The front right arm of a folding drone is a channel, open below. We need the piece that closes it and carries the motor's speed controller; 50,000 a year.

Datum: hinge axis u = 0, v = 0, with u along the arm; z = 0 is the underside of the hinge knuckle, whose radius is 8.3.

The opening runs from v −0.3 to 5.9 as far as u 29, then from v −1.5 to 7.1. It ends at a round flange of radius 10.3 about (108.6, 5.7). Near the hinge a fixed shoulder passes 0.3 below z = 0, so nothing may hang lower there. Beyond u 29 the arm's edges lie at z −3.9.

Two bosses at (36, 0.5) and (85, 0.5), tips at z −2.7, take 1.7 mm countersunk screws. The controller, 26 x 4.4 x 10 and 3.5 g, is glued inside at (60, 1.1), standing 10 high. The arm carries the thrust. Outdoor use, dry.

With only a 3.5 g controller to carry, this piece needs no glass-filled plastic. Injection-moulded ABS, painted, does.

It is a strip 1.2 mm thick with one step. Near the hinge its underside lies at z = 0, clear of the fixed shoulder. At u 29 it drops to z −3.9, flush with the arm's edges, which gives the controller its height inside. At the bosses the 1.2 mm just fills the space from the arm's edge to their tips, so the screws clamp it flat.

It is 6.0 mm wide at the neck and 8.4 mm beyond, which leaves 0.1 mm on each side in the opening. The outer end is hollowed to a radius of 10.5 mm and follows the round flange with 0.2 mm to spare. Both screw holes are countersunk, so that no head stands out below the arm.

The part in CadQuery (millimetres):

```python
"""Front right cover."""

import math
import cadquery as cq

DRAFT = math.tan(math.radians(0.6))
THIN = 1.2  # wall of the arm and of this cover
GAP = 0.1  # round a cover in its opening
KNUCKLE_R = 8.3
FRONT = dict(motor=(108.6, 5.7), side=2.8, beam_bottom=-3.9, riser=29)
BEAM_W = 11
SEAT_R = 11.6
COVER_SCREWS = (36, 85)
NECK_WALL = 2.4


def cover_screws(end):
    return [(u, end["side"] - BEAM_W / 2 + 3.2) for u in COVER_SCREWS]


end = FRONT

bottom, riser, inner = end["beam_bottom"], end["riser"], end["side"] - BEAM_W / 2
side_view = [(KNUCKLE_R, 0), (riser, 0), (riser + 0.2, bottom), (120, bottom), (120, bottom + THIN), (riser + THIN + 0.2, bottom + THIN), (riser + THIN, THIN), (KNUCKLE_R, THIN)]


def plan(inset):
    """The outline of the cover from above, with its sides moved in by inset."""
    neck, beam = NECK_WALL + GAP + inset, THIN + GAP + inset
    edge = [(inset, neck), (riser + inset, neck), (riser + inset, beam), (end["motor"][0] - inset, beam)]
    return [(u, inner + v) for u, v in edge] + [(u, inner + BEAM_W - v) for u, v in edge[::-1]]


root, tip = bottom - 0.1, 2
drafted = (
    cq.Workplane("XY", origin=(0, 0, root))
    .polyline(plan(0)).close()
    .workplane(offset=tip - root)
    .polyline(plan(DRAFT * (tip - root))).close()
    .loft(ruled=True)
)

motor_seat = (
    cq.Workplane("XY", origin=(0, 0, bottom - 1))
    .center(*end["motor"])
    .circle(SEAT_R - THIN + GAP)
    .extrude(4 - bottom)
)

cover = (
    cq.Workplane("XZ")
    .polyline(side_view).close()
    .extrude(10, both=True)
    .intersect(drafted)
    .cut(motor_seat)
)

# countersunk screws 1.7, with their heads in the underside
underside = cq.Workplane(cq.Plane(origin=(0, 0, bottom), xDir=(1, 0, 0), normal=(0, 0, -1)))
cover = (
    cover.copyWorkplane(underside)
    .pushPoints([(x, -y) for x, y in cover_screws(end)])
    .cskHole(1.9, 3.4, 90)
)

result = cover
```
